- Outer skin, on the left, of the upper part of a purge cabinet: a hollow guard beside the wafer carrier, and behind it a shallow tower for wiring.
- Datum: the guard's lower front edge; y to the rear, z up from the deck.
- The guard, bolted to the deck, is a folded box of 1.21 mm DC01 steel, open towards this skin, y 0 to 239.3 and 490 mm high. It must end up closed all round, without a visible joint.
- A rear post of 38.1 mm square steel tube, centred at y 336.7 and 487 mm high, has its outer face in the plane of the box's open edge. Between box and post is an open gap of 78 mm.
- The deck's edge below stands 1.2 mm outside that plane; finish flush with it.
- The rear cover's outer face is at y 357.3.
- Bumps from passers-by, wiping. Make 30 a year.

Two things need covering here, the open box and the gap behind it. One flat sheet of 357 x 490 mm does both, so there is no seam between guard and tower.

The box decides the material. A closed edge without a visible joint means welding and grinding flush, so the skin is DC01 steel like the box. At the same 1.21 mm thickness both edges melt alike, and the outside comes level with the deck's edge. The sheet is laser cut, welded to the box, and powder coated together with it.

At the rear the sheet laps the post, where three 6.5 mm holes for M5 screws stand 30, 230 and 470 mm above the deck on the tube's centre line. They steady the guard over nearly its full height. The holes are 1.5 mm larger than the screws, because the post belongs to a welded frame and the guard is also located by the deck.

The model, in CadQuery:

```python
"""Left wing side.

x runs to the rear, and its zero lies 42 mm behind the guard's front edge;
y runs up from the deck, z inward from the outer face.
"""

import cadquery as cq

SHEET = 1.21
TUBE = 38.1
WIDE = {4: 5.3, 5: 6.5}  # clearance where a sheet meets the welded frame or a stack of fittings
DEPTH, HEIGHT = 630, 1370
DECK_Z = 880
WING_Y = -42
FRAME_Y = DEPTH / 2 - SHEET
POST_Y = FRAME_Y - TUBE / 2
WING_SCREWS = [(POST_Y, z - DECK_Z) for z in (910, 1110, 1350)]

result = (
    cq.Workplane("XY", origin=(WING_Y, 0, 0))
    .box(DEPTH / 2 - WING_Y, HEIGHT - DECK_Z, SHEET, centered=False)
    .edges("|Z")
    .fillet(1)
    .faces(">Z")
    .workplane(origin=(0, 0, 0))
    .pushPoints(WING_SCREWS)
    .hole(WIDE[5])
)
```
